Battery bays on an amphibious rover are closed by screwed hatches, and each needs a seal against rain, spray and the odd wave over the deck.

Take the hatch's centre as datum. The lid is flat 2 mm aluminium, 728 by 572 mm, with 60 mm corner radii. The opening under it reaches 310 mm to the sides and at most 252 mm lengthwise. There are 22 M5 screws: five down each side at x = ±350, y = 0, ±112 and ±224; and six along each end at y = ±272, x = ±55, ±165 and ±275. Each passes through a spacer, 10 mm across and 3 mm high, that sets the gap between lid and deck, and ends in a closed-end rivet nut.

The seal stays on the deck when the lid comes off, and it must survive repeated opening. Neither lid nor deck is machined.

Two thin painted sheets are never quite flat, so the seal has to be soft and thick enough to follow them. I chose self-adhesive closed-cell EPDM foam, 4.5 mm thick. The spacers stop the lid at 3 mm, so the foam is squeezed by a third at the screws, however hard they are pulled, and by less where the sheets bow apart between them.

It is cut flat as one closed frame, so there is no joint to leak at a corner. The outside follows the lid. The band is 28 mm wide all round, with 32 mm inside radii at the corners, and stays 6 mm clear of the opening at the closest place.

The screws run along the middle of the band. Their 10 mm holes fit round the spacers and leave 9 mm of foam on each side, so water that follows a screw still has a seal between it and the bay.

The part in build123d (millimetres):

```python
"""Hatch gasket. The hatch's centre lies at x = 0, y = -768, and the deck's face at z = 0."""

import math
from build123d import *

CROSS_Y, STRINGER_X = (400, 1040), 350
HATCH_SCREWS_X = range(-275, 276, 110)
HATCH_SCREWS_Y = range(544, 993, 112)
HATCH_W, HATCH_Y, HATCH_R, HATCH_SEAL_W = 728, (482, 1054), 60, 28
FOAM_T = 4.5
X, Y, Z = Vector(1, 0, 0), Vector(0, 1, 0), Vector(0, 0, 1)
UP = (Align.CENTER, Align.CENTER, Align.MIN)
CUT = Mode.SUBTRACT
BOTH = (1, -1)


def at(origin, z=Z, x=None):
    """A place at origin whose z axis points along z."""
    z = Vector(z).normalized()
    return Location(Plane(Vector(origin), x_dir=x or (Y if abs(z.X) > 0.5 else X), z_dir=z))


def outline(corners, plane=Plane.XY):
    """A face through corners (u, v) or (u, v, radius)."""
    spots, turns, edges = [Vector(c[:2]) for c in corners], [], []
    for k, (corner, p) in enumerate(zip(corners, spots)):
        a, b = (spots[k - 1] - p).normalized(), (spots[(k + 1) % len(spots)] - p).normalized()
        r, half = corner[2] if len(corner) > 2 else 0, math.radians(a.get_angle(b)) / 2
        turns.append([p + a * (r / math.tan(half)), p + (a + b).normalized() * (r / math.sin(half) - r), p + b * (r / math.tan(half))] if r else [p])
    for turn, following in zip(turns, turns[1:] + turns[:1]):
        edges += [Edge.make_three_point_arc(*turn)] if len(turn) > 1 else []
        edges += [Edge.make_line(turn[-1], following[0])] if (turn[-1] - following[0]).length > 1e-6 else []
    face = Face(Wire(edges))
    return plane * (face if face.normal_at().Z > 0 else -face)


def slab(u0, u1, v0, v1, r=0, plane=Plane.XY):
    return outline([(u0, v0, r), (u1, v0, r), (u1, v1, r), (u0, v1, r)], plane)


def boss(d, height, spots, way=Z, mode=Mode.ADD):
    with Locations(*[at(p, way) for p in spots]):
        Cylinder(d / 2, height, align=UP, mode=mode)


def drill(d, depth, spots, way=Z):
    """Holes from spots along way; a thread is a hole of its major diameter."""
    boss(d, depth, spots, way, CUT)


HATCH_FRAME_SCREWS = [(s * STRINGER_X, -y) for s in BOTH for y in HATCH_SCREWS_Y] + [(x, -CROSS_Y[1]) for x in HATCH_SCREWS_X]
HATCH_NUTS = [(x, -HATCH_Y[0] - HATCH_SEAL_W / 2) for x in HATCH_SCREWS_X]


def hatch_outline(inset=0):
    return slab(inset - HATCH_W / 2, HATCH_W / 2 - inset, inset - HATCH_Y[1], -inset - HATCH_Y[0], HATCH_R - inset)


with BuildPart() as gasket:
    extrude(hatch_outline() - hatch_outline(HATCH_SEAL_W), FOAM_T)
    drill(10, FOAM_T, HATCH_FRAME_SCREWS + HATCH_NUTS)  # for the spacers that set its squeeze

result = gasket.part
```
